- Guides one boom section where it leaves the next larger one, at the mouth of a telescopic crane boom.
- Gap between the two steel boxes: 3 mm. The inner box that brings the worst load on these pads has a flat reaching 17 mm either side of its middle. A narrower one, whose flat reaches at least 9 mm either side, brings up to 12 kN.
- The outer box ends in a steel collar, flush with its mouth. An M6 thread sits in the collar's face, 13 mm outward from the box's inner wall. The collar's face is at least 21 mm wide from that wall.
- The screw comes with a flanged steel sleeve, 9 mm across and 6 mm long under its flange.
- Worst load 20 kN, with sliding in both directions at 80 mm/s, greased.
- Must be replaceable without taking the boom apart. Rain and dust.
- Ten per crane: 600 a year.

These pads wear and must come out from the front, so each is an angle: a tongue inside the mouth and a lip outside that takes the screw. I mill it from acetal, which runs on greased steel without scoring it.

The tongue is 70 mm long, 34 mm wide and 2.6 mm thick. Its width matches the flat of the box with the worst load, where 20 kN give 8.4 MPa. On the narrower box, 12 kN over 18 mm of width give 9.5 MPa. In the 3 mm gap it leaves 0.4 mm of play.

The lip is 6 mm thick and reaches 21 mm outward over the collar. Sliding drags the pad both ways, and the lip passes that drag to the collar. Its 9.1 mm hole takes the steel sleeve, which is as long as the lip is thick, so the screw tightens on steel and doesn't loosen as the plastic creeps.

The part in CadQuery (millimetres):

```python
"""Narrow mouth pad."""

import cadquery as cq

SLEEVE_D = 9
PAD_L = 70
PAD_T = 2.6
NARROW_PAD = 34
PAD_LIP = (6, 21)
PAD_SCREW = 13

w = NARROW_PAD

pad = (
    cq.Workplane("XY")
    .polyline([
        (-PAD_L, 0),
        (0, 0),
        (0, -PAD_LIP[1]),
        (PAD_LIP[0], -PAD_LIP[1]),
        (PAD_LIP[0], PAD_T),
        (-PAD_L, PAD_T),
    ])
    .close()
    .extrude(w / 2, both=True)
)

screw_hole = (
    cq.Workplane("YZ")
    .center(-PAD_SCREW, 0)
    .circle((SLEEVE_D + 0.1) / 2)
    .extrude(PAD_LIP[0])
)

result = pad.cut(screw_hole)
```
